- The turning outer half of a drone's rotor motor; the propeller hangs beneath it.
- Datum: motor axis, z = 0 on the propeller's mounting face, z up.
- Magnet ring: 75 mm outside, from z = 9 to 21.
- Shaft: 8.96 mm across in the bell. The lower bearing's inner ring, 11.5 mm across, rests on the bell at z = 7.
- Coils: from z = 8 up, between radius 21 and 30. The fixed bearing tube, 25 mm across, ends at z = 7.
- Fixed cover above: 80 mm across, lower edge at z = 22.
- Propeller: two M4 screws at x = ±20, reaching up to z = 6. Its blades' outward pull is carried outside this part.
- Loads: 62 N of lift, 2.1 N m, up to 4,200 rpm.
- Rain; the coils need air.
- 48,000 a year.

Magnets and shaft must run true to each other at 4,200 rpm. I die-cast the bell in A380, then turn the magnet seat and the shaft's bore in one chucking.

The seat is 75.04 mm and the bore 9 mm, each leaving 0.02 mm all round for adhesive. A step at z = 9 sets the ring's height. The rim is 78.5 mm across and ends at z = 21, inside the cover's outline and 1 mm below it.

The floor is a 2.5 mm web with its top at z = 5.5, which leaves 2.5 mm under the coils, and 1.5 mm at the screws' bosses. In the middle a hub rises to z = 7 and meets the bearing's inner ring, so lift goes straight into the bearing.

Two bosses at x = ±20 give the M4 threads their 6 mm. Six windows between radius 16 and 32 let air through to the coils. They leave 54° of solid web at each boss, where the torque passes to the propeller.

The part in CadQuery (millimetres):

```python
"""Motor bell. Here z = 0 lies 29 mm above the propeller's mounting face."""

import math
import cadquery as cq

CAST_DRAFT = 3
BOND = 0.04
RING_D = 75
RING_Z = (-20, -8)
BEARING_Z = (-22, -6)
BELL_D, BELL_Z, BELL_T, HUB_Z, BELL_WINDOWS = 78.5, -26, 2.5, -29, (17, 33)
SHAFT_SEAT = 9
PIVOT_R = 20
PIVOTS = [(PIVOT_R, 0), (-PIVOT_R, 0)]
BLADE_SCREW_D = 4


def sector(r0, r1, angle):
    a = math.radians(angle / 2)
    corners = [(r0, -a), (r1, -a), (r1, a), (r0, a)]
    return [(r * math.cos(b), r * math.sin(b)) for r, b in corners]


r, seat, floor, bore = BELL_D / 2, (RING_D + BOND) / 2, BELL_Z + BELL_T, SHAFT_SEAT / 2
section = [
    (bore, HUB_Z),
    (8, HUB_Z),
    (8.3, BELL_Z),
    (r - 0.4, BELL_Z),
    (r, RING_Z[1]),
    (seat, RING_Z[1]),
    (seat, RING_Z[0]),
    (seat - 1.2, RING_Z[0]),
    (seat - 1.5, floor),
    (6.5, floor),
    (5.6, BEARING_Z[0]),
    (bore, BEARING_Z[0]),
]
bell = (
    cq.Workplane("XZ")
    .polyline(section)
    .close()
    .revolve(360, (0, 0, 0), (0, 1, 0))
    .faces("|Z")
    .faces("<Z[-2]")
    .edges(cq.selectors.RadiusNthSelector(-1))
    .fillet(1.5)
)

# Bosses for the blade screws, below and above the floor
lower_posts = (
    cq.Workplane(cq.Plane((0, 0, BELL_Z + 1), (1, 0, 0), (0, 0, -1)))
    .pushPoints(PIVOTS)
    .circle(10 / 2)
    .extrude(BELL_Z + 1 - HUB_Z, taper=CAST_DRAFT)
)
upper_posts = (
    cq.Workplane("XY", origin=(0, 0, floor - 1))
    .pushPoints(PIVOTS)
    .circle(8 / 2)
    .extrude(2, taper=CAST_DRAFT)
)
bell = bell.union(lower_posts).union(upper_posts)

# Windows
corners = sector(*BELL_WINDOWS, 34)
opening = cq.Sketch().polygon([*corners, corners[0]]).vertices().fillet(2.5)
window = (
    cq.Workplane("XY", origin=(0, 0, BELL_Z - 1))
    .placeSketch(opening)
    .extrude(floor + 0.5 - (BELL_Z - 1), taper=4)
)
for side in (90, 270):
    for step in (-46, 0, 46):
        bell = bell.cut(window.rotate((0, 0, 0), (0, 0, 1), side + step))

# Blade screw holes
screw_holes = (
    cq.Workplane("XY", origin=(0, 0, HUB_Z - 1))
    .pushPoints(PIVOTS)
    .circle(BLADE_SCREW_D / 2)
    .extrude(9.5)
)
result = bell.cut(screw_holes)
```
